Background: the top of a pool robot carries a push button, a three-position slider, three lamps and two water electrodes. One visible plate gathers them.

Datum: the plate's centre, z = 0 on its seat; x across, y rearward, mm.

- Seat in the hull: 110.4 × 43.4, corner radius 11.2, about 3 deep. The opening within it is 104 × 37. The plate is glued into the seat.
- Button: 22 diameter at (28, 0), with a 25 collar below that must not pass.
- Slider stem: 7 × 6.4 at (0, 13), moving 6.5 each way and stopped at both ends.
- Light guides: 8.2 × 2.2 at x −32, y −9, 1.5 and 12.
- Electrode shanks: 2.5 diameter at (±44, −10.5). Their 4.5 heads bear on the plate from above, and their lower ends are potted into the cup below.
- A potted electronics cup hangs below with its top at z −7.3, held by 2.9 tapping screws at (±46, 10.5) that reach z −1.3. A hard push of 50 N on the button reaches the plate through these screws and the electrodes.
- Wet, sunny, touched daily. 30,000 a year.

Everything the finger meets is located by this one plate, so its openings set the gaps. It is a polycarbonate injection moulding, 110 × 43 × 3 mm, with 0.2 mm around it in the seat. All openings run straight through, so the mould needs no slides.

The button's hole is 22.5 mm, which holds back the 25 mm collar. The slider's slot is 20 mm long: the 7 mm stem plus 13 mm of travel, so its ends are the stops. The light guides have 0.1 mm around them.

Two 6.4 mm bosses reach down 7.3 mm to the electronics cup. The electrodes are as far ahead of the button as the screws are behind it, so they carry half of a hard push, and the boss nearer the button takes 25 × 74 / 92 = 20 N. The bosses' pilot holes end 2 mm below the visible face.

Shallow dishes surround the button and the electrodes.

CAD program (FreeCAD, mm):

```python
"""Control plate, drawn about the robot's origin: the brief's datum lies at (0, -69.5, 211.3), with the axes the same way round."""

import math
import FreeCAD as App
import Part
from FreeCAD import Vector

DRAFT = 0.6
SMALL_PILOT = 2.3
SMALL_BOSS = 6.4
SIDES = (1, -1)
PLATE, PLATE_Y, PLATE_Z, PLATE_TOP = (110, 43, 11), -69.5, 211.3, 214.3
BUTTON_X = 28
BUTTON_D = 22
STUD_AT = (44, -80)
POD_SCREW_AT = (46, -59)
MARK_X, MARK_PITCH, SLIDER_Y = -32, 10.5, -56.5
SLIDER_STEP = 6.5
POD_TOP = 204
Z = Vector(0, 0, 1)


def lean(height, angle=DRAFT):
    return height * math.tan(math.radians(angle))


def block(at, width, height, depth):
    """A box that stands centred on a place."""
    x, y, z = at
    return Part.makeBox(width, height, depth, Vector(x - width / 2, y - height / 2, z))


def slot(at, width, height, depth):
    """A block with round ends, standing centred on a place."""
    x, y, z = at
    r = height / 2
    left, right = x - width / 2 + r, x + width / 2 - r
    a, b = Vector(left, y - r, z), Vector(right, y - r, z)
    c, d = Vector(right, y + r, z), Vector(left, y + r, z)
    wire = Part.Wire([
        Part.LineSegment(a, b).toShape(),
        Part.Arc(b, Vector(right + r, y, z), c).toShape(),
        Part.LineSegment(c, d).toShape(),
        Part.Arc(d, Vector(left - r, y, z), a).toShape(),
    ])
    return Part.Face(wire).extrude(Z * depth)


def boss(places, d, length, axis=Z, draft=DRAFT):
    """Round bosses, or cored pockets, that narrow as they run along the axis."""
    return [Part.makeCone(d / 2, d / 2 - lean(length, draft), length, Vector(*at), axis) for at in places]


def holes(places, d, depth):
    return [Part.makeCylinder(d / 2, depth, Vector(*at)) for at in places]


def pilots(places, d, depth):
    """Cored holes for tapping screws, with draft."""
    return boss(places, d + 0.1, depth)


def pair(x, y, z):
    return [(s * x, y, z) for s in SIDES]


def make_control_plate():
    thick = PLATE_TOP - PLATE_Z
    width, height, radius = PLATE
    down = Vector(0, 0, -1)

    plate = block((0, PLATE_Y, PLATE_Z), width, height, thick)
    corners = [e for e in plate.Edges if abs(e.Vertexes[0].Z - e.Vertexes[-1].Z) > thick / 2]
    plate = plate.makeFillet(radius, corners)
    rim = [e for e in plate.Edges if e.CenterOfMass.z > PLATE_TOP - 0.01]
    plate = plate.makeChamfer(0.5, rim)

    plate = plate.fuse(boss(pair(*POD_SCREW_AT, PLATE_Z), SMALL_BOSS, PLATE_Z - POD_TOP, down)).removeSplitter()
    plate = plate.cut(pilots(pair(*POD_SCREW_AT, POD_TOP), SMALL_PILOT, 8.3))
    plate = plate.cut(holes([(BUTTON_X, PLATE_Y, PLATE_Z)], BUTTON_D + 0.5, thick))
    plate = plate.cut(boss([(BUTTON_X, PLATE_Y, PLATE_TOP)], 28, 1.2, down, 50))
    plate = plate.cut(boss(pair(*STUD_AT, PLATE_TOP), 10, 1, down, 50))
    plate = plate.cut(holes(pair(*STUD_AT, PLATE_Z), 2.7, thick))
    plate = plate.cut([slot((MARK_X, PLATE_Y + 1.5 + k * MARK_PITCH, PLATE_Z), 8.4, 2.4, thick) for k in (-1, 0, 1)])
    plate = plate.cut([block((MARK_X + s * 5.6, PLATE_Y + 1.5, PLATE_TOP - 0.4), 0.8, 2 * MARK_PITCH + 2.4, 0.4) for s in SIDES])  # a line on each side of the marks
    plate = plate.cut(block((0, SLIDER_Y, PLATE_Z), 7 + 2 * SLIDER_STEP, 6.8, thick))
    return plate.removeSplitter()


result = make_control_plate()
Part.show(result)
```
